A balancer's rod pulls on a robot's lower arm through this pin, with 5.6 to 19.6 kN. Counting inward from the face where a reducer is bolted on and closes the hole, the arm offers a 30 mm bore through a wall from 0 to 33 mm and again through a lug from 86 to 102 mm; the rod's eye, with a spherical bearing of 30 mm bore and 25 mm width, sits between them with its middle at 60 mm. Beyond the lug there is a free slot 130 mm wide, and the pin must go in and out there with the reducer in place, while a set screw in the arm keeps it from creeping; 200 a year.

The reducer blocks one end, so the pin enters from the slot and has to be shorter than 130 mm. It is 105 mm long over its head and stops 3 mm short of the reducer.

Between the middles of wall and lug, with the pull taken at one point, the bending moment is 19.6 kN × 34 × 42 / 76 = 370 N m. On 30 mm that is about 140 MPa, so I use 42CrMo4 bar bought tempered.

The shank is ground to 30.02 mm, a light press in the arm and in the bearing's inner ring, so the joint turns in the bearing and does not wear the bores. A head 40 mm across and 6 mm thick stops against the lug. Nothing can push the pin out from behind, so the head has an M10 thread, 15 mm deep, for a puller. Beyond turning, it needs only that thread and the ground shank.

The shank has two turned grooves. The M8 set screw meets it 16 mm in from the reducer's face and raises a burr, which on a bare shank would jam in the bearing's ring and score the arm's bores as the pin is drawn out: a groove 10 mm wide and 0.5 mm deep, with its middle 13 mm from the tip, keeps the burr below the ground surface. And no wheel can grind into a sharp corner under the head, so a plain shank would stay thick there and hold the head off the lug: the wheel runs out in an undercut 2.5 mm wide and 0.3 mm deep.

The part in FreeCAD (millimetres):

```python
"""Spring pin. The reducer's face lies on z = 0, and inward is -z."""

import FreeCAD as App
import Part
from FreeCAD import Vector

TIGHT = 0.02
PITCH = {10: 1.5}


def steps(z, *lands, lead=1):
    """A stepped shaft: its first z, then (diameter, z at which it ends). Both ends are chamfered."""
    start, end = z, lands[-1][1]
    cylinders = []
    for d, top in lands:
        cylinders.append(Part.makeCylinder(d / 2, top - z, Vector(0, 0, z)))
        z = top
    shaft = cylinders[0].multiFuse(cylinders[1:]).removeSplitter().Solids[0]
    rims = [e for e in shaft.Edges
            if isinstance(e.Curve, Part.Circle) and min(abs(e.CenterOfMass.z - start), abs(e.CenterOfMass.z - end)) < 1e-4]
    return shaft.makeChamfer(lead, rims)


def tapped(place, way, m, depth):
    """A tapped hole and its drill, from a place on a face into the metal."""
    drill = depth + 3 * PITCH[m]
    thread = Part.makeCylinder(m / 2, depth, place, way)
    core = Part.makeCylinder(m / 2 - PITCH[m] / 2, drill, place, way)
    return thread.fuse(core)


EYE_BEARING = (30, 62, 25)
OUTPUT_Y = 200
LUG_Y = (98, 114)
SPRING_PIN_D = EYE_BEARING[0]
SPRING_PIN_Y, SPRING_PIN_HEAD = LUG_Y[0] - OUTPUT_Y, (40, 6)
SPRING_PIN_SHANK = SPRING_PIN_D + TIGHT
UNDERCUT = (2.5, 0.3)  # under the head, where the grinding wheel runs out: width, depth
LOCK_GROOVE = (-16, 10, 0.5)  # keeps the set screw's burr below the shank: middle, width, depth

pin = steps(
    SPRING_PIN_Y - SPRING_PIN_HEAD[1],
    (SPRING_PIN_HEAD[0], SPRING_PIN_Y),
    (SPRING_PIN_SHANK - 2 * UNDERCUT[1], SPRING_PIN_Y + UNDERCUT[0]),
    (SPRING_PIN_SHANK, LOCK_GROOVE[0] - LOCK_GROOVE[1] / 2),
    (SPRING_PIN_SHANK - 2 * LOCK_GROOVE[2], LOCK_GROOVE[0] + LOCK_GROOVE[1] / 2),
    (SPRING_PIN_SHANK, -3),
)
hole = tapped(Vector(0, 0, SPRING_PIN_Y - SPRING_PIN_HEAD[1]), Vector(0, 0, 1), 10, 15)

result = pin.cut(hole).removeSplitter()
Part.show(result)
```
